Design the storage that hangs on the back of a round skin-care appliance. Datum: the base's axis at table level, y to the rear. The base's side has a radius of 80.8 mm at z = 54 and 73.6 mm at z = 86. Two flat 10 mm bosses with M4 inserts face rearwards at x = ±23.3, y = 78, z = 74.

It stores, each lifting straight out:
- nine tips, 13.5 mm at the foot, heads up to 20 mm;
- three wands, with a 12.6 mm shoulder over a 10 mm tail that is 34 mm long; a 7 mm hose may be on the tail's end;
- two bottles, 31 mm bodies hanging 65 mm below 37 mm shoulders;
- three glass tubes, 5 mm stems widening to 7 mm at 45 degrees.

Stay behind y = 20 and in front of y = 165, within x = ±100 and below z = 90. A hand may lean on any edge with 100 N while the base is held. 10,000 a year.

Storage holes and seats that all open upwards suit one injection moulding in ABS. The plate is 4 mm thick with its top at z = 86, so the bottles hang 21 mm clear of the table.

Tips stand in 14.4 mm seats, 3.5 mm deep, at 23.3 mm pitch. Wands rest in shallow seats over 10.6 mm holes, with 7.5 mm slots to let the hose out sideways. Bottles hang in 32 mm holes, glass in 6 mm holes.

Four gussets run between and beside the tip columns, down to z = 54, and bear on the base. They are 2.4 mm thick, 0.6 of the plate, to limit sink marks. Two 3 mm lugs, each spanning two gussets, take the screws. With 100 N on the rear edge, 70 mm behind the lugs, the screws share 100 x 70/20 = 350 N.

The plate alone falls short at three corners at least: behind the rear bottle only a 4 mm strip remains, and I estimate 65 N there. The front right corner is weaker still: it hangs on a 13 mm neck between the front wand's hole and the base, 36 mm from the load. That gives 100 x 36/(13 x 4²/6) = 104 MPa, and ABS yields near 45 MPa, so it holds about 43 N. At the front left corner, a section across the front bottle's hole keeps 27 mm of plate, 47 mm from the load: 100 x 47/(27 x 4²/6) = 65 MPa, so it holds about 69 N.

So upright ribs stand under the plate, 2.4 mm thick at the top and 1.8 mm at the foot. One, 16 mm deep, runs from each lug's outer end close along the base to the front corner. With 11 mm of plate over it, its section modulus is about 180 mm³. At the lug, 65 mm from the load, that gives 100 x 65/180 = 36 MPa, so the front corners hold about 125 N.

A third rib, 22 mm deep, goes round the rear bottle's hole. It joins the gusset beside it between the bottles, and runs on behind the tips to the far gusset, because at the back the gussets are too shallow, and the plate at the tip seats too thin, to take the load at one joint. At the first gusset, 43 mm from the load, the rib and the 4 mm strip have a modulus of about 250 mm³: 100 x 43/250 = 17 MPa. Two 12.5 mm holes in this rib let the screws, their washers and the screwdriver through; the core pins that form the lugs' holes from the rear can form these too. Under each hole 7.75 mm of rib remains, 20 mm below the plate's middle: at most 100 x 43/(20 x 7.75 x 1.9) = 15 MPa.

These sums leave out twist. Before the mould is made, test the rear bottle's corner and both front corners first, and the side edges after them.

CAD program (FreeCAD, mm):

```python
"""Holder."""

import math

import FreeCAD as App
import Part
from FreeCAD import Vector

DRAFT = 1
SEAM = 12
BELLY = 46
TOP = 88
BASE_R, BELLY_R, TOP_R = 85, 82, 73
MOUNT_Y = 78
MOUNT_Z = 74
MOUNT_HOLE = 4.5
SHELF, SHELF_T, SHELF_BACK, SHELF_EDGE = 86, 4, 149, 1
TIP_PITCH, TIP_ROW, TIP_SEAT_D, TIP_SEAT = 23.3, 88, 14.4, 3.5
TIP_AT = [(TIP_PITCH * column, TIP_ROW + TIP_PITCH * row) for row in range(3) for column in (-1, 0, 1)]
MOUNT_X, LUG_T, LUG_Z = (-TIP_PITCH, TIP_PITCH), 3, 66  # each screw's lug spans two gussets
GUSSET_X, GUSSET_T, GUSSET_Z, GUSSET_END = [TIP_PITCH * (k - 1.5) for k in range(4)], 2.4, 54, 142  # they bear on the shell
CORNER_RIB = (77, 35)  # the front end of the ribs that pass close along the base
BACK_RIB_Z, DRIVER_D = 60, 12.5  # holes in the back rib pass the screws, their washers and the screwdriver
WAND_AT = [(64 - 4 * k, 67 + 25.5 * k) for k in range(3)]
WAND_SEAT, SLOT_W = 2, 7.5  # a slot lets the hose of a wand pass
BOTTLE_AT = [(-57, 84), (-57, 123)]
GLASS_AT = [(-78.5, 46.5), (-63, 58), (-76.5, 63)]
GLASS_HOLE = 6
WAND_D = 13
TAIL_D = 10
BOTTLE_D = 31
SIDE = Part.Arc(Vector(BASE_R, 0, SEAM), Vector(BELLY_R, 0, BELLY), Vector(TOP_R, 0, TOP)).toShape()


def side_r(z):
    """The radius of the shell's side at height z."""
    circle = SIDE.Curve
    return circle.Center.x + math.sqrt(circle.Radius ** 2 - (z - circle.Center.z) ** 2)


def outline(*corners):
    """A face through corners (x, y) or (x, y, fillet radius)."""
    points = [Vector(c[0], c[1], 0) for c in corners]
    bends = []
    for k, corner in enumerate(corners):
        point = points[k]
        if len(corner) == 2:
            bends.append((point, point, point))
            continue
        radius = corner[2]
        back = (points[k - 1] - point).normalize()
        ahead = (points[(k + 1) % len(points)] - point).normalize()
        half = back.getAngle(ahead) / 2
        reach = radius / math.tan(half)
        middle = point + (back + ahead).normalize() * (radius / math.sin(half) - radius)
        bends.append((point + back * reach, middle, point + ahead * reach))
    edges = []
    for k, (start, middle, end) in enumerate(bends):
        edges.append(Part.LineSegment(bends[k - 1][2], start).toShape())
        if len(corners[k]) == 3:
            edges.append(Part.Arc(start, middle, end).toShape())
    return Part.Face(Part.Wire(edges))


def turned(low, high):
    """A round body about z through two corners (diameter, z)."""
    return Part.makeCone(low[0] / 2, high[0] / 2, high[1] - low[1], Vector(0, 0, low[1]))


def drum():
    """The shell's outer form."""
    inside = Part.makePolygon([Vector(TOP_R, 0, TOP), Vector(0, 0, TOP), Vector(0, 0, SEAM), Vector(BASE_R, 0, SEAM)])
    profile = Part.Wire([SIDE, *inside.Edges])
    return Part.Face(profile).revolve(Vector(0, 0, 0), Vector(0, 0, 1), 360)


def wand_seat():
    return turned((WAND_D + 0.3, SHELF - WAND_SEAT), (WAND_D + 0.5, SHELF))


def under_shelf(top, bottom):
    """A rib under the holder, between two rectangles (z, width, front, rear)"""
    wires = []
    for z, width, front, rear in (top, bottom):
        a, b = Vector(-width / 2, front, z), Vector(width / 2, front, z)
        c, d = Vector(width / 2, rear, z), Vector(-width / 2, rear, z)
        wires.append(Part.makePolygon([a, b, c, d, a]))
    return Part.makeLoft(wires, True)


def upright(low, start, end):
    """A rib under the plate, down to height low, from one place to another"""
    length = math.dist(start, end)
    rib = under_shelf((under, GUSSET_T, 0, length), (low, GUSSET_T - 0.6, 0, length))
    angle = math.degrees(math.atan2(start[0] - end[0], end[1] - start[1]))
    return rib.rotated(Vector(0, 0, 0), Vector(0, 0, 1), angle).translated(Vector(start[0], start[1], 0))


lobe_y, under = WAND_AT[0][1] - SLOT_W / 2, SHELF - SHELF_T
draft = SHELF_T * math.tan(math.radians(DRAFT))

# the slots open to the slanted right side, between (77, lobe_y) and (66, 141)
slots = []
for x, y in WAND_AT:
    low, high = y - SLOT_W / 2, y + SLOT_W / 2
    mouth = [77 + (66 - 77) * (level - lobe_y) / (141 - lobe_y) for level in (low, high)]
    slots += [(mouth[0], low, 3), (x, low), (x, high), (mouth[1], high, 3)]
slots = slots[1:]  # the lobe's rear edge runs straight into the first slot

plan = outline((-89, 28.5, 20), (89, 28.5, 20), (86.5, lobe_y, 2), *slots, (66, 141, 8), (0, SHELF_BACK + 1, 200), (-82, 140, 18))
for x, y in WAND_AT:
    plan = plan.cut(Part.Face(Part.Wire(Part.makeCircle(TAIL_D / 2 + 0.3, Vector(x, y, 0)))))

# the shelf narrows downwards, its holes widen
rim = plan.Faces[0].OuterWire
foot = rim.makeOffset2D(-draft, join=2).Wires[0]
shelf = Part.makeLoft([rim.translated(Vector(0, 0, SHELF)), foot.translated(Vector(0, 0, under))], True)
top_face = max(shelf.Faces, key=lambda face: face.CenterOfMass.z)
holder = shelf.makeFillet(SHELF_EDGE, top_face.Edges)
for places, d in ((BOTTLE_AT, BOTTLE_D + 1), (GLASS_AT, GLASS_HOLE)):
    for x, y in places:
        holder = holder.cut(turned((d + 2 * draft, under), (d, SHELF)).translated(Vector(x, y, 0)))

for x in GUSSET_X:
    toe = math.sqrt(side_r(GUSSET_Z) ** 2 - x ** 2) + 4
    gusset = under_shelf((under, GUSSET_T, 50, GUSSET_END), (GUSSET_Z, GUSSET_T - 0.6, 50, toe))
    holder = holder.fuse(gusset.translated(Vector(x, 0, 0)))
for x in MOUNT_X:
    lug = under_shelf((under, TIP_PITCH, MOUNT_Y - 0.08, MOUNT_Y + LUG_T + 0.08), (LUG_Z, TIP_PITCH, MOUNT_Y + 0.08, MOUNT_Y + LUG_T - 0.08))
    holder = holder.fuse(lug.translated(Vector(x, 0, 0)))

# ribs from the lugs' outer ends carry the front corners
for side in (-1, 1):
    holder = holder.fuse(upright(LUG_Z, (side * GUSSET_X[-1], MOUNT_Y + LUG_T / 2), (side * CORNER_RIB[0], CORNER_RIB[1])))

# one rib goes round the rear bottle's hole, to the gusset beside it and behind the tips to the far gusset
x, y = BOTTLE_AT[1]
bend = BOTTLE_D / 2 + 2.5
ring = turned((2 * bend + GUSSET_T - 0.6, BACK_RIB_Z), (2 * bend + GUSSET_T, under))
ring = ring.cut(turned((2 * bend - GUSSET_T + 0.6, BACK_RIB_Z), (2 * bend - GUSSET_T, under)))
ring = ring.cut(Part.makeBox(60, 60, 200, Vector(0, -30, -100)))  # leaves the outer half
holder = holder.fuse(ring.translated(Vector(x, y, 0)))
holder = holder.fuse(upright(BACK_RIB_Z, (x, y - bend), (GUSSET_X[0], y - bend)))
back_rib = upright(BACK_RIB_Z, (x, y + bend), (GUSSET_X[-1], y + bend))
for at in MOUNT_X:
    driver = Part.makeCylinder(DRIVER_D / 2, 2 * GUSSET_T, Vector(at, y + bend - GUSSET_T, MOUNT_Z), Vector(0, 1, 0))
    back_rib = back_rib.cut(driver)
holder = holder.fuse(back_rib)
for x, y in TIP_AT:
    holder = holder.fuse(turned((TIP_SEAT_D + 2, SHELF - TIP_SEAT - 2), (TIP_SEAT_D + 4, under)).translated(Vector(x, y, 0)))
for x, y in TIP_AT:
    holder = holder.cut(turned((TIP_SEAT_D - 0.2, SHELF - TIP_SEAT), (TIP_SEAT_D, SHELF)).translated(Vector(x, y, 0)))
for x, y in WAND_AT:
    holder = holder.cut(wand_seat().translated(Vector(x, y, 0)))
holder = holder.cut(drum())
for x in MOUNT_X:
    holder = holder.cut(Part.makeCylinder(MOUNT_HOLE / 2, 3 * LUG_T, Vector(x, MOUNT_Y - LUG_T, MOUNT_Z), Vector(0, 1, 0)))

result = holder.removeSplitter()
Part.show(result)
```
